Inside a robot's column, a carriage plate runs on a guide. This part clamps the lift belt to that plate and carries the arm through a slot in the column.

Datum: the carriage plate's front face and centreline; y across, z up.

- Six M5 screws come through the plate at y = ±37.5, z = 4, 40 and 82, reaching 7.9 mm past its face.
- The belt, 50 mm wide, has its teeth in the plate; its 1.7 mm back stands proud.
- The arm's neck, 22 mm wide, is held by M5 screws at y = 0, z = 14, 36 and 58, with 4 mm dowels at z = 25 and 47.
- Loose cable cores come from the −y side into the neck's window, 15 × 9 mm at z = 72.
- Pulley flanges pass at y = ±26.5 to 27.7, standing 1.9 mm proud.
- The column's wall is 9.9 mm away. At the bottom of the stroke the part's lower edge comes behind a snap-in plug in that wall, at y = 30 to 52, which stands 0.7 mm in.
- Loads: 27 N m tipping, 14.5 N m about the vertical.
- 150 a year.

There are 9.9 mm between plate and column wall, and the part may not rub. A thickness of 8.9 mm leaves 1 mm free, and 0.3 mm at the plug.

The back has a 51 mm channel, 1.7 mm deep. That is the thickness of the belt's back, so the screws draw metal onto metal while the teeth stay in their grooves. Beside it, two reliefs 2.5 mm deep let the pulley flanges pass with 0.6 mm to spare.

The neck is narrow. Turning loads its three screws over half its width: 14.5 / 0.011 / 3 = 440 N each, and tipping adds about 290 N to the top one. Behind the belt channel only 7.2 mm is left for these threads, so the part is milled from 7075-T6.

The outline is 90 × 92 mm, which takes in all six plate screws. A groove 9 mm high and 4.5 mm deep leads the cores from the edge to the window. Where it crosses a flange relief the wall is 1.9 mm, the thinnest place.

CAD program (FreeCAD, mm):

```python
"""Yoke. x runs forward from the robot's shoulder axis, so the carriage plate's front face lies at x = BELT_FRONT = -52.4, not at 0; y and z are the datum's."""

import math
import FreeCAD as App
import Part
from FreeCAD import Vector

HTD5 = (5, 0.57, 3.2, 2.2, 1.7, 0.5)
LIFT_TEETH = 48
LIFT_BELT_W = 50
PULLEY_X = -90
PLATE_W = 90
YOKE_X = -43.5
YOKE_Z = (-4, 88)
YOKE_Y = 37.5
FLANGE_WAY = (6.5, 2.5)
YOKE_SCREWS = [(y, z) for y in (YOKE_Y, -YOKE_Y) for z in (4, 40, 82)]
NECK_SCREWS, NECK_DOWELS, NECK_WINDOW = [(0, 14), (0, 36), (0, 58)], [(0, 25), (0, 47)], (72, 15, 9)


def slot(a, b, w, x):
    """A slot's face at x, from a square end at a to a round end about b, both (y, z) at one height."""
    (y0, z), (y1, _), r = a, b, w / 2
    p = [Vector(x, y0, z - r), Vector(x, y1, z - r), Vector(x, y1, z + r), Vector(x, y0, z + r)]
    edges = [
        Part.LineSegment(p[0], p[1]).toShape(),
        Part.Arc(p[1], Vector(x, y1 + r, z), p[2]).toShape(),
        Part.LineSegment(p[2], p[3]).toShape(),
        Part.LineSegment(p[3], p[0]).toShape(),
    ]
    return Part.Face(Part.Wire(edges))


def drilled(d, depth, points, x):
    """Drills that go in at x, towards -x, at points (y, z)."""
    return [Part.makeCylinder(d / 2, depth, Vector(x - depth, y, z), Vector(1, 0, 0)) for y, z in points]


def tip_r(teeth, belt):
    return teeth * belt[0] / (2 * math.pi) - belt[1]


LIFT_R = tip_r(LIFT_TEETH, HTD5)
BELT_FRONT = PULLEY_X + LIFT_R

thick, (z, wide, high) = YOKE_X - BELT_FRONT, NECK_WINDOW

yoke = Part.makeBox(thick, PLATE_W, YOKE_Z[1] - YOKE_Z[0], Vector(BELT_FRONT, -PLATE_W / 2, YOKE_Z[0]))
corners = [e for e in yoke.Edges if e.BoundBox.XLength > thick / 2]
yoke = yoke.makeFillet(2, corners)

belt_w = LIFT_BELT_W + 1
yoke = yoke.cut(Part.makeBox(HTD5[4], belt_w, 4 * YOKE_Z[1], Vector(BELT_FRONT, -belt_w / 2, -2 * YOKE_Z[1])))
for side in (1, -1):  # it goes down past the top pulley's flanges
    y = side * (LIFT_BELT_W + FLANGE_WAY[0]) / 2 - FLANGE_WAY[0] / 2
    yoke = yoke.cut(Part.makeBox(FLANGE_WAY[1], FLANGE_WAY[0], 4 * YOKE_Z[1], Vector(BELT_FRONT, y, -2 * YOKE_Z[1])))

# the cables' way to the neck
cables = slot((-PLATE_W, z), (wide / 2 - high / 2, z), high, YOKE_X - 4.5)
yoke = yoke.cut(cables.extrude(Vector(4.5, 0, 0)))

for hole in drilled(5, thick, YOKE_SCREWS + NECK_SCREWS, YOKE_X) + drilled(4.02, thick, NECK_DOWELS, YOKE_X):
    yoke = yoke.cut(hole)

result = yoke.removeSplitter()
Part.show(result)
```
